- A ceramic valve cartridge needs a face seal where water enters it from the faucet body.
- Datum: the body's flat brass seat, z = 0, with a 10 mm water hole in its middle.
- Opposite face: fixed ceramic disc, Ø17.8, at z = 3. Its two ports lie within Ø13.5 and have 56 mm² together.
- Surround: a cup of Ø20.2 in the cartridge, from z = 0.15 to 3.1.
- The seal must also push the disc against its moving partner, to keep their lapped faces shut at low pressure.
- It must stay in the loose cartridge while that is fitted, seal side first.
- It doesn't turn.
- Drinking water, 4 to 60 °C, 8.6 bar working and 34.5 bar proof. The aerator limits the flow to 7 L/min.
- Quantity: 8,000 a year.

One piece has to be both seal and spring, so I choose a thick ring of silicone, compression moulded with its flash kept off the sealing faces.

It is 3.8 mm high when free. In the 3 mm gap it is squeezed by 0.8 / 3.8 = 21 %, which keeps force on the discs when the water pressure is low.

The outside is 20.5 mm in a 20.2 mm cup, so it grips by 0.15 mm all round and stays in the cartridge. The cup then backs it against pressure from inside.

The bore is 14.5 mm. Rubber keeps its volume, so the squeezed ring bulges inward to about 12 mm. That overhangs the ports' outer rims by about 0.75 mm and leaves about 42 of their 56 mm² open. At 7 L/min the water passes there at 2.8 m/s, which costs only about 0.1 bar. The edges have a 0.6 mm radius, which eases the ring into its cup.

The model, in CadQuery:

```python
"""Seat seal."""

import cadquery as cq

SEAL_FREE = 3.8
SEAL_D = 20.5
SEAL_BORE = 14.5
SEAL_R = 0.6

result = (
    cq.Workplane("XY")
    .circle(SEAL_D / 2)
    .circle(SEAL_BORE / 2)
    .extrude(SEAL_FREE)
    .edges("%CIRCLE")
    .fillet(SEAL_R)
)
```
